Design the side plate of a castor's welded yoke; we build four a year. It carries one leg of the wheel's fork from the yoke's steel top plate.

Datum: the swivel axis (x = 0, forward positive) and the top plate's upper face (y = 0, up positive). The top plate is 4.76 mm thick and runs from x -58 to +42. The leg is raked 23 degrees and held by two M8 carriage bolts at (-75.8, -128.8) and (-41.4, -47.8). Their necks are 8.4 mm square and 3 mm long, set parallel to the leg. Only their nuts can be reached with a spanner.

This plate's outer face is 38 mm from the wheel's middle plane, and the tyre is 48 mm wide. A stone puts 290 N rearward on this side, at the axle (-170, -351), on top of 115 N of weight upward. Mud and water.

Between the tyre and the outer face there are 14 mm. S355 plate of 4.76 mm uses a third of that, leaves 9 mm to the tyre, and welds to the top plate.

The top edge starts at y -4.76, under the top plate, and is as long as that plate, 100 mm, to give the weld its full length. After a short straight skirt down to y -16 the sides taper to a 20 mm radius round the lower bolt. This follows the bending, which grows upward. At the upper bolt, 85 mm wide, 290 x 303 + 115 x 129 N mm makes about 19 MPa.

The bolt holes are 8.8 mm squares turned by 23 degrees. They stop the bolts from turning, so no spanner is needed beside the tyre. The 3 mm necks are shorter than the plate is thick, so the heads pull up tight.

Profile and square holes come from one laser cut; paint follows the welding.

The part in OpenSCAD (millimetres):

```openscad
// Yoke cheek. One side of the castor's welded yoke: x from the pivot, y from the top of the crown.

$fn = 96;

INCH = 25.4;
PLATE = 4.76;
WHEEL_R = 330;
BAR = INCH;
RAIL_TOP = 725;
RAIL_UNDER = RAIL_TOP - BAR;
TRAIL = 170;
RAKE = 23;
YOKE_BOLTS = [241, 329];  // from the axle
BOLT_NECK = [8.4, 3];  // the carriage bolts' square and its length
SWIVEL_H = 19;
YOKE_ENDS = [-58, 42];
YOKE_SKIRT = 16;
YOKE_TIP_R = 20;
TAB_PLAY = 0.4;
eps = 0.01;

function polar(r, angle, about = [0, 0]) = about + r * [cos(angle), sin(angle)];

bolts = [for (along = YOKE_BOLTS) polar(along, 90 - RAKE, [-TRAIL, WHEEL_R - RAIL_UNDER + SWIVEL_H])];
rear = [YOKE_ENDS[0], -YOKE_SKIRT];
front = [YOKE_ENDS[1], -YOKE_SKIRT];

// where the line from p meets the round tip, on side s
function touch(p, s) =
    let (d = p - bolts[0])
    polar(YOKE_TIP_R, atan2(d[1], d[0]) + s * acos(YOKE_TIP_R / norm(d)), bolts[0]);

module outline() {
    polygon([
        touch(rear, 1), rear, [rear[0], -PLATE],
        [front[0], -PLATE], front, touch(front, -1),
        bolts[0]
    ]);
    translate(bolts[0])
        circle(r = YOKE_TIP_R);
}

module cheek() {
    difference() {
        linear_extrude(height = PLATE, center = true)
            outline();
        for (b = bolts)
            translate(b)
                rotate(-RAKE)
                    cube([BOLT_NECK[0] + TAB_PLAY, BOLT_NECK[0] + TAB_PLAY, PLATE + 2 * eps], center = true);
    }
}

cheek();
```
